- One of two folding blades on a drone's rotor that turns anticlockwise seen from above.
- Datum: the blade's bolt, 38 mm from the rotor's axis; mid-height of the eye.
- Pivot: a 9.75 mm bush. The eye has 10 mm of height, between washers 20 mm across.
- Stop: a hub block, 16 mm wide, whose end face is 12.45 mm from the bolt. The blade must stop on it a little past 90° either way.
- Folded, it passes over the motor, whose top is 14 mm below the datum.
- Lift: 31 N at 2,300 rpm, all day; 75 N at 3,600 rpm for seconds.
- Tip within 430 mm of the rotor's axis.
- Chemical mist, sun, the odd stalk. 1,800 a year, matched in mass.

A twisted aerofoil at 1,800 a year suits injection moulding. PA6-GF30 is stiff and tough enough for knocks. The blade is 368 mm long from its bolt, for an 812 mm propeller. Pitch falls from 18° to 8° at the tip, and chord from 73 to 24 mm.

It weighs about 0.09 kg, centred 184 mm from the axis, so at 3,600 rpm it pulls 0.09 × 377² × 0.184 = 2.35 kN. The eye has 122 mm² beside its 10 mm bore: 19 MPa. Lugs on both flanks meet the block at 93°.

The neck leaves the eye as a bar about 10 mm thick with no step, where bending would start a crack. Solid, it would void as it cools, so three slots core it from below under a smooth back. Bending in hover is estimated at 28 MPa there and 45 MPa beside the bore, without relief from the spin; it needs a spin test. At 75 N these become 68 and 109 MPa, and with the pull 128 MPa beside the bore, where damp PA6-GF30 breaks at about 110 MPa. The blade then depends on the spin's relief, so the test must run at 3,600 rpm and full lift. Edges stay at least 0.8 mm thick so that they fill.

The part in build123d (millimetres):

```python
"""Blade CCW."""

import math
from build123d import *

SIDES = (1, -1)
PROP_D = 812
PIVOT_R = 38
BLADE_L = PROP_D / 2 - PIVOT_R
ROOT_R = 12
ROOT_T = 10
ROOT_WEB = 6  # between the grooves of the eye that carries the blade's whole pull
ROOT_GROOVE_R, ROOT_GROOVE_W, ROOT_GROOVE_ARC = 8.3, 2.2, 220  # the grooves end short of the neck
SHIM_D, ROOT_BEVEL, ROOT_DRAFT = 20, 0.5, 2  # outside its washers the eye slopes into the neck, with no step
ROOT_STOP = [(4, ROOT_R), (16, ROOT_R)]  # its flank runs out into the neck, and leaves no notch
BUSH_D = 10
SHANK_T, SHANK_END = 9.8, 68  # the neck leaves the eye as a rounded bar, and tapers into the aerofoil
SHANK_FULL = 5  # of the bar's section: 2 is an ellipse, 6 nearly square
SHANK_SLOTS = [((7, 6, 1, 1.5), (60, 11.5, 3.5, 6)), ((9, 0, 1, 1.5), (60, 0, 2.5, 8)),
               ((7, -6, 1, 1.5), (53, -12, -1.5, 8.5))]
SHANK_SLOT_BLEND = 0.6
BLADE = [(2, 11.5, 23, 0, SHANK_T, 0), (ROOT_R, 12.2, 24.4, 0, SHANK_T, 0), (22, 14, 28, 4, ROOT_T, 0),
         (42, 18, 42, 13, 8, 0), (SHANK_END, 24, 62, 18, 5.6, 1),
         (100, 28, 73, 18, 5, 2), (145, 29, 69, 15, 4.8, 2), (200, 27, 59, 13, 4.3, 2), (260, 24, 50, 11, 3.6, 2),
         (315, 21, 42, 9, 2.9, 1), (350, 18, 36, 8, 2.3, 0), (BLADE_L, 10, 24, 8, 1.8, 0)]
BLADE_EDGE_T = 0.8  # the edges are rounded off from this thickness at least, so that they fill
X = Vector(1, 0, 0)
Z = Vector(0, 0, 1)
UP = (Align.CENTER, Align.CENTER, Align.MIN)
CUT = Mode.SUBTRACT


def sin(a):
    return math.sin(math.radians(a))


def cos(a):
    return math.cos(math.radians(a))


def tan(a):
    return math.tan(math.radians(a))


def polar(angle, r, across=0):
    return (r * cos(angle) - across * sin(angle), r * sin(angle) + across * cos(angle))


def outline(points, plane=Plane.XY):
    """A face with straight sides."""
    return Face(Wire.make_polygon([plane.from_local_coords(p) for p in points]))


def half_section(points, axis=Axis.Z):
    """Points (radius, distance along the axis) as a face to revolve."""
    return outline(points, Plane.XZ) if axis == Axis.Z else outline([(x, r) for r, x in points])


def rod(at, along, d, length, mode=Mode.ADD, end_d=None):
    with Locations(Plane(at, z_dir=along)):
        if end_d:
            Cone(d / 2, end_d / 2, length, align=UP, mode=mode)
        else:
            Cylinder(d / 2, length, align=UP, mode=mode)


def aerofoil(row):
    """Points round a section, from the middle of its back by the trailing edge."""
    x, lead, chord, angle, thick, rise = row
    shank = min(max((SHANK_END - x) / (SHANK_END - ROOT_R), 0), 1)  # 1 at the eye, 0 along the aerofoil
    points = []
    for turn in range(90, 450, 15):
        s = (1 - cos(turn)) / 2  # 0 at the leading edge, 1 at the trailing edge
        camber = 0.16 * chord * s * (1 - s) * min(angle / 8, 1)
        foil, bar = abs(sin(turn)) * (1.4 - 0.95 * s), (1 - abs(cos(turn)) ** SHANK_FULL) ** (1 / SHANK_FULL)
        depth = max(thick * (foil + shank * (bar - foil)), BLADE_EDGE_T) if turn % 180 else 0
        y, z = polar(angle, lead - s * chord, camber + math.copysign(depth / 2, sin(turn)))
        points.append(Vector(x, y, z + rise))
    return points


def shank_slot(inner, outer):
    """The room under a slot's sloping floor, with round ends and draft."""
    a, b = (Vector(x, y) for x, y, _, _ in (inner, outer))
    near, far = (w / 2 + ROOT_T * tan(ROOT_DRAFT) for *_, w in (inner, outer))
    along, flank = (b - a).normalized(), math.degrees(math.acos((near - far) / (b - a).length))
    left, right = (along.rotate(Axis.Z, s * flank) for s in SIDES)
    run = Vector(outer[:3]) - Vector(inner[:3])
    with BuildPart() as slot:
        with BuildSketch(Plane.XY.offset(-ROOT_T)):
            with BuildLine():
                ThreePointArc(a + left * near, a - along * near, a + right * near)
                Line(a + right * near, b + right * far)
                ThreePointArc(b + right * far, b + along * far, b + left * far)
                Line(b + left * far, a + left * near)
            make_face()
        extrude(amount=2 * ROOT_T, taper=ROOT_DRAFT)
        split(bisect_by=Plane(inner[:3], z_dir=run.cross(Z.cross(run))), keep=Keep.BOTTOM)
        fillet(slot.faces().sort_by(Axis.Z)[-1].edges(), SHANK_SLOT_BLEND)
    return slot.part


sections = [Face(Wire([Edge.make_spline(p := aerofoil(row), periodic=True, parameters=list(range(len(p) + 1)))]))
            for row in BLADE]
rim = ROOT_T / 2 - ROOT_BEVEL
eye = [(0, ROOT_T / 2), (SHIM_D / 2, ROOT_T / 2), (ROOT_R - rim * tan(ROOT_DRAFT), rim)]
with BuildPart() as blade:
    revolve(half_section([*eye, (ROOT_R, 0), *((r, -z) for r, z in eye[::-1])]).rotate(Axis.Z, 180))
    extrude(outline([(x, -y) for x, y in ROOT_STOP] + ROOT_STOP[::-1]), 2, both=True,
            taper=ROOT_DRAFT)  # meets the hub's block
    loft(sections)
    split(bisect_by=Plane.YZ.offset(0.3 - ROOT_R))  # land of the gate
    rod((0, 0, -ROOT_T), Z, BUSH_D, 2 * ROOT_T, CUT)
    for s in SIDES:  # the root is cored under its washers
        with BuildSketch(Plane((0, 0, s * ROOT_T / 2), x_dir=X, z_dir=-s * Z)):
            with BuildLine(mode=Mode.PRIVATE):
                arc = CenterArc((0, 0), ROOT_GROOVE_R, 180 - ROOT_GROOVE_ARC / 2, ROOT_GROOVE_ARC)
            SlotArc(arc, ROOT_GROOVE_W)
        extrude(amount=(ROOT_T - ROOT_WEB) / 2, taper=10, mode=CUT)
    for ends in SHANK_SLOTS:
        add(shank_slot(*ends), mode=CUT)

result = blade.part
```
